In our pliers the front rivet of each handle also anchors the return spring. Please design it: two per tool, 40,000 a year.

Measured from the middle plane of the joint, a 3 mm hardened lever sits inside a handle neck of 1.5 mm sheet, 6.2 mm across outside. All three layers have 4.1 mm holes. The hand's leverage puts up to 1500 N across the rivet, carried from the lever to both walls of the neck.

On the near side, the spring ends in an eye of 2 mm wire with a 5.8 mm inside diameter. It pulls sideways with up to 14 N and has to turn a little as the handles move. It must not come off, even when the tool is dropped. The near side is in plain view and gets wet.

One stepped rivet does both jobs. Its 4 mm shank fills the joint and is cut in two planes, so 1500 N gives 1500 / 25 = 60 MPa.

Outside the near wall it steps up to a 5.5 mm neck, 2.4 mm long. The 2 mm wire has 0.4 mm of room along it, and the 5.8 mm eye turns freely. The step also rests on the sheet, so setting the far end clamps the handle and not the spring. An 8 mm head keeps the eye on.

The far end is formed to 6 mm across and 1.4 mm high. The steps fall from head to tail, which suits cold heading from C10C wire. Zinc plating protects the visible head.

The model, in CadQuery:

```python
"""Spring stud."""

import cadquery as cq

PLATE = 3
NECK_PLAY = 0.2
HANDLE_RIVET_D = 4
SHEET = 1.5
NECK_HALF = (PLATE + NECK_PLAY) / 2 + SHEET
STUD_HEAD_D, STUD_HEAD_H = 8, 1.4
STUD_NECK_D, STUD_NECK_H, STUD_SET_D, STUD_SET_H = 5.5, 2.4, 6, 1.4


def rounded(corners):
    """A sketch from corners (x, y, radius)."""
    points = [corner[:2] for corner in corners]
    sketch = cq.Sketch().polygon([*points, points[0]])
    for x, y, radius in corners:
        if radius:
            sketch.reset().vertices(cq.selectors.NearestToPointSelector((x, y, 0))).fillet(radius)
    return sketch.reset()


def crowned(d, z, h):
    """Corners of a slightly crowned head that stands on z."""
    return [(0, z + h, 0), (d / 4, z + h, d), (d / 2, z + 0.7 * h, 0.5), (d / 2, z, 0.2)]


NECK_TOP = NECK_HALF + STUD_NECK_H
SPRING_STUD = [*crowned(STUD_HEAD_D, NECK_TOP, STUD_HEAD_H), (STUD_NECK_D / 2, NECK_TOP, 0.2),
               (STUD_NECK_D / 2, NECK_HALF, 0), (HANDLE_RIVET_D / 2, NECK_HALF, 0)]
STUD_TAIL = (HANDLE_RIVET_D, -NECK_HALF, STUD_SET_D, STUD_SET_H)


def set_tail(shank, z, d, h):
    return [(shank / 2, z, 0), (d / 2, z, 0.2), (d / 2, z - h, 0.5), (0, z - h, 0)]


corners = SPRING_STUD + set_tail(*STUD_TAIL)

result = (
    cq.Workplane("XZ")
    .placeSketch(rounded(corners))
    .revolve(360, (0, 0, 0), (0, 1, 0))
)
```
